- One at each end of a robot's balancing cylinder, where it swivels on a pin. Two per robot, 800 a year.
- Datum: the pin's axis, and the middle plane of the bearing.
- Bearing: sealed spherical roller, 50 × 90 × 28 mm, to be held both ways.
- Foot: flat, 85 mm from the pin's axis. One eye is drawn onto a block by an M20 screw that reaches about 24 mm in, the other onto a 50 mm rod by an M20 stud, 25 mm in.
- On one side a casting stands 25 mm from the middle plane. The pin's flange, 70 mm across, rises from it to 19 mm. The eye must swing past both.
- Pull: 40 kN in fast strokes, 46 kN at most.
- Oil mist and dust.

I mill the eye from S355: a flat plate with one bore and one thread. Outline, bore and groove come in one set-up, so the bearing sits square. One design fits both ends, as both need the same foot and thread.

It is 42 mm thick, which leaves 4 mm to the casting. The bearing's 90 mm bore goes in from the free side and stops at a lip, 7 mm thick and open to 82 mm. The pin's 70 mm flange turns inside that opening. A circlip closes the other side.

The plate is 120 mm wide, so 15 mm of metal stand beside the bearing. The two sides together have about 1,300 mm², and 46 kN loads them with 35 MPa.

Between bore and foot there are 40 mm. The M20 thread is 28 mm deep, and its drill's point stops nearly 4 mm short of the bore. The corners have a radius of 35 mm, which leaves the foot a flat of 50 by 42 mm.

CAD program (FreeCAD, mm):

```python
"""Balancer eye. The bore runs along z, and the foot looks along x."""

import FreeCAD as App
import Part
from FreeCAD import Vector

LEAD = 1  # chamfer at the mouth of a seat
BREAK = 0.5  # on a cut edge that a hand meets
PITCH = {3: 0.5, 4: 0.7, 5: 0.8, 6: 1, 8: 1.25, 10: 1.5, 12: 1.75, 16: 2, 20: 2.5}
TAP_DRILL = {3: 2.5, 4: 3.3, 5: 4.2, 6: 5, 8: 6.8, 10: 8.5, 12: 10.2, 16: 14, 20: 17.5}
CONE = {118: 0.3, 140: 0.18, 180: 0}  # the height of a drill's point, in diameters


def tapped(spot, way, size, depth, point=140):
    """A blind tapped hole that goes into the metal along way, with its thread to depth."""
    drill = TAP_DRILL[size]
    drilled = depth + 2 * PITCH[size]
    return [
        Part.makeCylinder(size / 2, depth, spot, way),
        Part.makeCylinder(drill / 2, drilled, spot, way),
        Part.makeCone(drill / 2, 0, CONE[point] * drill, spot + way * drilled, way),
    ]


# DIN 472 rings: the groove's diameter and the ring's thickness
BORE_CLIPS = {72: (75, 2.5), 78: (81, 2.5), 90: (93.5, 3)}
CAP_Z = (85, 130)
EYE_BEARING, EYE_W, EYE_THICK, EYE_CORNER, EYE_THREAD, EYE_THREAD_DEPTH = (50, 90, 28), 120, 42, 35, 20, 28
EYE_FOOT = CAP_Z[0]  # from the pin
EYE_BORE = EYE_BEARING[1] - 8

# The plate, with round corners and broken edges
eye = Part.makeBox(EYE_FOOT + EYE_W / 2, EYE_W, EYE_THICK, Vector(-EYE_W / 2, -EYE_W / 2, -EYE_THICK / 2))
eye = eye.makeFillet(EYE_CORNER, [e for e in eye.Edges if abs(e.CenterOfMass.z) < 1e-3])
eye = eye.makeChamfer(BREAK, [e for e in eye.Edges if abs(abs(e.CenterOfMass.z) - EYE_THICK / 2) < 1e-3])

# The bore and its broken edge
bore = Part.makeCylinder(EYE_BORE / 2, EYE_THICK, Vector(0, 0, -EYE_THICK / 2))
mouth = Part.makeCone(EYE_BORE / 2 + BREAK, EYE_BORE / 2 - BREAK, 2 * BREAK, Vector(0, 0, -EYE_THICK / 2))

# The bearing's seat, with a lead at its mouth
seat = Part.makeCylinder(EYE_BEARING[1] / 2, (EYE_THICK + EYE_BEARING[2]) / 2, Vector(0, 0, -EYE_BEARING[2] / 2))
lead = Part.makeCone(EYE_BEARING[1] / 2, EYE_BEARING[1] / 2 + LEAD, LEAD, Vector(0, 0, EYE_THICK / 2 - LEAD))

# The ring's groove, over the plane on which the ring lies
groove_d, ring_thick = BORE_CLIPS[EYE_BEARING[1]]
groove = Part.makeCylinder(groove_d / 2, ring_thick + 0.15, Vector(0, 0, EYE_BEARING[2] / 2))

# The thread in the foot
hole = tapped(Vector(EYE_FOOT, 0, 0), Vector(-1, 0, 0), EYE_THREAD, EYE_THREAD_DEPTH)

for tool in [bore, seat, lead, groove, *hole, mouth]:
    eye = eye.cut(tool)

result = eye.removeSplitter()
Part.show(result)
```
